- Closes the end of the motor housing on a robot arm's cast base. It comes off whenever the motor is changed.
- Datum: the base's foot for heights, the flat joint face for depth, the housing's middle for width.
- The opening runs from a sill at 30 up to a lid at 195.
- The housing beside it is 136 wide at the foot, and steps in from 132 to 128 at 100 high. Its sides lean in 1.2 degrees.
- M4 threads in the joint face: 51 either side of the middle, at heights 44 and 136.
- The motor's plate, 105 wide and at heights 146 to 152, stands up to 2.5 mm out of the joint face. The motor under it, 80 wide, stands out up to 2 mm. Below height 66 it is round, 77 across, stands out up to 0.5 mm and reaches down behind the sill.
- Room: 25 mm outward.
- Load: knocks and a leaning hand.
- Dry, warm from the motor. 100 a year.

At 100 a year a shallow shell with sloping walls and deep screw pockets does not justify a mould, so it is printed in PA12 and painted to match the base.

The outside carries on the housing's lines, with the same lean and the step at 100 mm. It runs from 31 to 194 high, which leaves 1 mm to sill and lid, so it never binds on the rough casting. It stands out about 17 mm at the foot and 12 at the top.

The walls are about 5.3 mm below the step and 3.3 above, and 3 mm at top and bottom. The inner face stays at least 7 mm clear of the motor's plate. The bottom wall does not clear the motor: its edge lies in the joint face, and with the motor furthest out the round body stands 0.5 mm into it, so the cover does not close. That edge must be cut back 2 mm over the middle 30 mm, which leaves 1.5 mm of air.

Four solid bosses take the M4 screws. The heads sit in 8 mm counterbores, 7 mm from the joint face, and lie below the surface where nothing can catch them.

The model, in FreeCAD:

```python
"""Motor cover: the end of the motor housing, here called the bulge. z = 0 is the base's foot and x = 0 the housing's middle; the joint face lies at y = -157, and outward is -y."""

from math import radians, tan

import FreeCAD as App
import Part
from FreeCAD import Vector

CLEARANCE = 4.5
CAP_HEAD = 7
DRAFT = 1.2

BULGE = (132, 124)
BULGE_AT = -111
BULGE_STEP = 100
BULGE_TOP = 195
BULGE_JOINT, BULGE_SILL = -157, 30  # the bulge's end is this cover: with it off, the motor lifts over the sill and leaves sideways
BULGE_SCREWS = [(51, 136), (-51, 136), (-51, 44), (51, 44)]  # x, z
GRIP = 7


def oblong(u, v, corner, at=(0, 0), z=0):
    """A rectangular wire with rounded corners, centred on at."""
    x, y = at
    a, b = u / 2, v / 2
    i, j = a - corner, b - corner
    up = Vector(0, 0, 1)
    return Part.Wire([
        Part.makeLine(Vector(x + a, y - j, z), Vector(x + a, y + j, z)),
        Part.makeCircle(corner, Vector(x + i, y + j, z), up, 0, 90),
        Part.makeLine(Vector(x + i, y + b, z), Vector(x - i, y + b, z)),
        Part.makeCircle(corner, Vector(x - i, y + j, z), up, 90, 180),
        Part.makeLine(Vector(x - a, y + j, z), Vector(x - a, y - j, z)),
        Part.makeCircle(corner, Vector(x - i, y - j, z), up, 180, 270),
        Part.makeLine(Vector(x - i, y - b, z), Vector(x + i, y - b, z)),
        Part.makeCircle(corner, Vector(x + i, y - j, z), up, 270, 360),
    ])


def prism(u, v, corner, start, end):
    """A rounded block of the bulge from start to end along z, narrowing by DRAFT."""
    inset = (end - start) * tan(radians(DRAFT))
    at = (0, BULGE_AT)
    foot = oblong(u, v, corner, at, start)
    top = oblong(u - 2 * inset, v - 2 * inset, corner - inset, at, end)
    return Part.makeLoft([foot, top], True, True)


def bulge():
    form = prism(*BULGE, 16, 0, BULGE_TOP)
    return form.fuse(prism(BULGE[0] + 4, BULGE[1] + 4, 18, 0, BULGE_STEP)).removeSplitter()


BULGE_END = Part.makeBox(160, 40, BULGE_TOP - BULGE_SILL - 2, Vector(-80, BULGE_JOINT - 40, BULGE_SILL + 1))

cover = bulge().common(BULGE_END)

# The hollow leaves a boss around each screw
hollow = prism(BULGE[0] - 8, BULGE[1] - 8, 12, BULGE_SILL + 4, BULGE_TOP - 4)
boss = Part.Face(oblong(24, 13, 6)).extrude(Vector(0, 0, 30))
boss.rotate(Vector(0, 0, 0), Vector(1, 0, 0), 90)
hollow = hollow.cut([boss.translated(Vector(1.1 * x, BULGE_JOINT, z)) for x, z in BULGE_SCREWS])
cover = cover.cut(hollow)

# Clearance holes, and counterbores for the heads
seat = BULGE_JOINT - GRIP
inward = Vector(0, 1, 0)
holes = []
for x, z in BULGE_SCREWS:
    holes.append(Part.makeCylinder(CLEARANCE / 2, GRIP + 0.5, Vector(x, seat, z), inward))
    holes.append(Part.makeCylinder((CAP_HEAD + 1) / 2, 15, Vector(x, seat - 15, z), inward))
cover = cover.cut(holes).removeSplitter()

result = cover
Part.show(result)
```
